- Keeps the free end of a ball screw centred inside a hollow steel rod.
- The screw ends in a seat 10 mm across. A shoulder and a clip groove leave 10.1 mm of length on it.
- The rod's bore is 20 mm. The rod slides 250 mm along the screw at up to 250 mm/s and doesn't spin with it.
- The screw turns at up to 3,000 rpm. The only load is the sideways swing of its free end.
- The rod is pushed over the guide during assembly.
- No lubrication can be counted on at this end.
- 300 a year.

The guide rubs on steel without sure lubrication, at up to π × 19.6 mm × 50/s = 3.1 m/s. Acetal slides dry and won't score the rod. Contact is brief, because the guide only catches the screw's end when it swings out.

It is therefore a plain ring, 19.6 mm outside, with 0.2 mm of clearance all round in the rod. The bore is 10.1 mm for an easy fit on the 10 mm seat. Its length of 10 mm leaves 0.1 mm between shoulder and clip, so it isn't squeezed.

All four edges have 0.5 mm chamfers. The outer ones lead the rod over the guide at assembly. At 300 a year the ring is turned from bar; a mould would not pay.

The model, in CadQuery:

```python
"""Tip guide."""

import cadquery as cq

LEAD_IN = 0.5
SCREW_END = 10
GUIDE_D = 19.6
GUIDE_L = 10


guide = (
    cq.Workplane("XY")
    .circle(GUIDE_D / 2)
    .circle((SCREW_END + 0.1) / 2)
    .extrude(GUIDE_L)
    .edges("%CIRCLE")
    .chamfer(LEAD_IN)
)

result = guide
```
